Every dispensing tool is gripped by this shank, which stands on the tool's crossbar (z 0, M2.5 screws from below at x ±13) and enters a socket whose conical bore narrows from 36.1 mm at z 0 to 27.6 mm at z 16.5; the crossbar's face, not the cone, sets the height. A ring from z 27.5 upward has a 27 mm opening with two claws, 10 mm wide and 10.8 mm from the axis, whose tops slope 5° through z 33.5; it turns 90° and pulls the tool up with about 95 N. Inside, a nut of 10.92 mm slides from z 1 to 36 with two wings along y, 3.9 mm wide, 8.45 mm from the axis and with 1.7 mm radii at their roots, and a bearing carrier with a 10.96 mm spigot sits on top at z 38 with M2 screws at x ±7.7; the tool is steam-sterilised at 121 °C, and 500 shanks are needed a year.

Steam and wear at the lugs point to stainless steel. Nearly all of the form is round about one axis, so the shank is turned, and the lugs and grooves are cut afterwards.

The cone runs from 36 to 27.5 mm, which leaves 0.05 mm of radial play: it centres the tool but cannot wedge. Above the barrel a 19.5 mm neck passes between the claws. Two lugs, 8 mm wide and 13 mm out from the axis, enter the ring's opening with 0.5 mm to spare. Their undersides slope 5° to match the claws, so they meet face to face.

The 11 mm bore guides the nut with 0.04 mm a side. Two 4 mm grooves stop it from turning. They run right through, so a cutting tool can pass from end to end, and they flare toward the bore to clear the radii at the wings' roots. They leave at least 0.9 mm of neck wall, which is ample for 95 N. The screw holes lie a quarter turn from the grooves, where the wall is full.

CAD program (build123d, mm):

```python
"""Tool shank."""

import math
from functools import cache
from build123d import *

DECK_TOP = 105
PARKING = [(-101, 22), (-54, -22)]
PARK_HIGH = 120
TOOL_AT = (-130, -165, 424)
RAMP = 5
RAMP_X = 9.8
CROSSBAR = (13, 126, 6)
CONE_R, CONE_HIGH, BARREL_R, BARREL_TOP, NECK_R = (18, 13.75), 16.5, 13.5, 27, 9.75
LUG_R, LUG_WIDE, LUG_Z, NECK_TOP = 13, 8, (33.5, 38), 33.1
SHANK_BORE = 11
GROOVE = 4
GROOVE_R = 8.6
CROWN = 4
CROWN_CAP = 1
X, Y, Z = Vector(1, 0, 0), Vector(0, 1, 0), Vector(0, 0, 1)
CUT = Mode.SUBTRACT
SIDES = (-1, 1)
PITCH = {2: 0.4, 2.5: 0.45, 3: 0.5, 4: 0.7, 5: 0.8, 6: 1, 8: 1.25}
CLEARANCE = {2: 2.4, 2.5: 2.9, 2.9: 3.4, 3: 3.4, 4: 4.5, 5: 5.5, 6: 6.6}
CAP_HEAD = {2: 3.8, 2.5: 4.5, 3: 5.5, 4: 7, 5: 8.5, 6: 10}


def outline(*corners):
    """A sketch through corners (u, v); a third number rounds that corner."""
    with BuildSketch() as sketch:
        Polygon(*[c[:2] for c in corners], align=None)
        for u, v, radius in (c for c in corners if len(c) == 3 and c[2]):
            fillet(sketch.vertices().sort_by_distance((u, v, 0))[0], radius)
    return sketch.sketch


def rect(u0, u1, v0, v1, radius=0):
    (u0, u1), (v0, v1) = sorted((u0, u1)), sorted((v0, v1))
    return outline((u0, v0, radius), (u1, v0, radius), (u1, v1, radius), (u0, v1, radius))


def pad(wide, high, radius=0, at=(0, 0)):
    return rect(at[0] - wide / 2, at[0] + wide / 2, at[1] - high / 2, at[1] + high / 2, radius)


def discs(d, *spots):
    with BuildSketch() as sketch, Locations(*(spots or [(0, 0)])):
        Circle(d / 2)
    return sketch.sketch


def slots(long, wide, angle, *spots):
    with BuildSketch() as sketch, Locations(*spots):
        SlotOverall(long, wide, rotation=angle)
    return sketch.sketch


def hexagon(flats):
    with BuildSketch() as sketch:
        RegularPolygon(flats / 2, 6, major_radius=False)
    return sketch.sketch


def prism(axis, sketch, start, end, mode=Mode.ADD):
    """Extrudes a sketch along an axis. Its u, v are y, z along "X"; x, z along "Y"; x, y along "Z"."""
    plane, way = {"X": (Plane.YZ.offset(start), X), "Y": (Plane.XZ.offset(-start), Y), "Z": (Plane.XY.offset(start), Z)}[axis]
    extrude(plane * sketch, abs(end - start), dir=way * math.copysign(1, end - start), mode=mode)


def turned(*profile, at=(0, 0), mode=Mode.ADD):
    """Revolves corners (radius, z) about an upright axis."""
    revolve(Pos(*at) * (Plane.XZ * outline(*profile)), Axis((*at, 0), Z), mode=mode)


def facing(point, way, across=None):
    """The place whose z points this way."""
    return Plane(point, x_dir=across, z_dir=way).location


def holes(d, depth, way, *mouths):
    with Locations(*[facing(p, way) for p in mouths]):
        Cylinder(d / 2, depth, align=(Align.CENTER, Align.CENTER, Align.MIN), mode=CUT)


def tapped(d, depth, way, *mouths):
    """Blind threads; the tap drill runs on for two pitches."""
    holes(d, depth, way, *mouths)
    holes(d - PITCH[d], depth + 2 * PITCH[d], way, *mouths)


CAP, BUTTON, SUNK, GRUB, TAPPING = "ISO4762", "ISO7380", "ISO10642", "ISO4026", "TAPPING"


@cache
def make_screw(kind, d, length):
    lead = 0.12 * d
    shank = [(0, -length), (d / 2 - lead, -length), (d / 2, lead - length)]
    head, top = {
        CAP: ([(d / 2, 0), (CAP_HEAD.get(d, 0) / 2, 0), (CAP_HEAD.get(d, 0) / 2, 0.9 * d), (0.45 * CAP_HEAD.get(d, 0), d)], d),
        BUTTON: ([(d / 2, 0), (0.95 * d, 0), (0.95 * d, 0.08 * d), (0.75 * d, 0.38 * d), (0.42 * d, 0.55 * d)], 0.55 * d),
        SUNK: ([(d / 2, -0.62 * d), (1.12 * d, 0)], 0),
        GRUB: ([(d / 2, 0)], 0),
        TAPPING: ([(d / 2, 0), (0.95 * d, 0), (0.95 * d, 0.48 * d), (0.62 * d, 0.83 * d)], 0.83 * d),
    }[kind]
    with BuildPart() as screw:
        turned(*shank, *head, (0, top))
        prism("Z", hexagon(d * {CAP: 0.8, GRUB: 0.5}.get(kind, 0.62)), top, top - 0.45 * d, CUT)
    return screw.part


class Screws:
    """A set of like screws. They point one way, bear on their seats, and pass through the grip before their thread holds."""

    def __init__(self, name, kind, d, length, way, grip, seats, frames=(Location(),)):
        self.name, self.kind, self.d, self.length, self.way, self.grip = name, kind, d, length, way, grip
        self.seats, self.frames = [Vector(p) for p in seats], frames
        self.mouths = [p + way * grip for p in self.seats]
        self.names = [f"{name}-{k + 1}" for k in range(len(seats) * len(frames))]
        self.bought = f"{kind} {'' if kind == TAPPING else 'M'}{d}x{length}"

    def clearance(self, sunk=0, only=slice(None)):
        """The holes that they pass, with a counterbore so deep."""
        seats = self.seats[only]
        holes(CLEARANCE[self.d], self.grip, self.way, *seats)
        if sunk:
            holes(CAP_HEAD.get(self.d, 5.5) + 1, sunk, -self.way, *seats)
        if self.kind == SUNK:
            with Locations(*[facing(p, self.way) for p in seats]):
                Cone(1.12 * self.d, self.d / 2, 0.62 * self.d, align=(Align.CENTER, Align.CENTER, Align.MIN), mode=CUT)

    def thread(self, through=0, only=slice(None)):
        """The holes that they hold in: tapped through a wall so thick, or blind."""
        mouths, held = self.mouths[only], self.length - self.grip
        if self.kind == TAPPING:
            holes(0.8 * self.d, through or held + 1.5, self.way, *mouths)
        elif through:
            holes(self.d, through, self.way, *mouths)
        else:
            tapped(self.d, math.ceil(2 * held + 3 * PITCH[self.d]) / 2, self.way, *mouths)

    def copies(self):
        return [frame * facing(p, -self.way) * make_screw(self.kind, self.d, self.length) for frame in self.frames for p in self.seats]

    def of(self, frame):
        return self.names[frame * len(self.seats):(frame + 1) * len(self.seats)]

    def step(self, frame=0, only=slice(None), **more):
        way = (Location((0, 0, 0), self.frames[frame].orientation) * Pos(-self.way)).position
        return {"put": self.of(frame)[only], "from": list(way), "travel": self.length + 2, **more}


HEAD = Pos(TOOL_AT)
TOOLS = (HEAD, Pos(*PARKING[0], DECK_TOP + PARK_HIGH + CROSSBAR[2]))
SHANK_SCREWS = Screws("Shank screw", SUNK, 2.5, 10, Z, CROSSBAR[2], [(s * 13, 0, -CROSSBAR[2]) for s in SIDES], TOOLS)
CROWN_SCREWS = Screws("Bearing carrier screw", CAP, 2, 8, -Z, CROWN + CROWN_CAP, [(s * 7.7, 0, LUG_Z[1] + CROWN + CROWN_CAP) for s in SIDES], TOOLS)


def ramp(side, above):
    """A cutter's way over (1) or under (-1) the sloping plane in which claw and lug meet."""
    return Pos(0, LUG_Z[0]) * Rot(0, 0, side * RAMP) * slots(15, 4, 0, (0, 2 * above))


def wing_grooves():
    quarter = [(GROOVE / 2 + 1.5, 3.8), (GROOVE / 2, 6.4), (GROOVE / 2, GROOVE_R)]
    half = quarter + [(-u, v) for u, v in quarter[::-1]]
    return outline(*half, *[(-u, -v) for u, v in half])


@cache
def make_tool_shank():
    with BuildPart() as shank:
        turned((SHANK_BORE / 2, 0), (CONE_R[0], 0), (CONE_R[1], CONE_HIGH), (BARREL_R, CONE_HIGH), (BARREL_R, BARREL_TOP), (NECK_R, BARREL_TOP), (NECK_R, LUG_Z[1]), (SHANK_BORE / 2, LUG_Z[1]))
        prism("Z", discs(2 * LUG_R) & pad(2 * LUG_R + 2, LUG_WIDE) - discs(2 * NECK_R - 1), NECK_TOP, LUG_Z[1])
        for side in SIDES:
            prism("X", ramp(side, -1), side * RAMP_X, side * (LUG_R + 1), CUT)
        prism("Z", wing_grooves(), 0, LUG_Z[1], CUT)
        SHANK_SCREWS.thread()
        CROWN_SCREWS.thread()
    return shank.part


result = make_tool_shank()
```
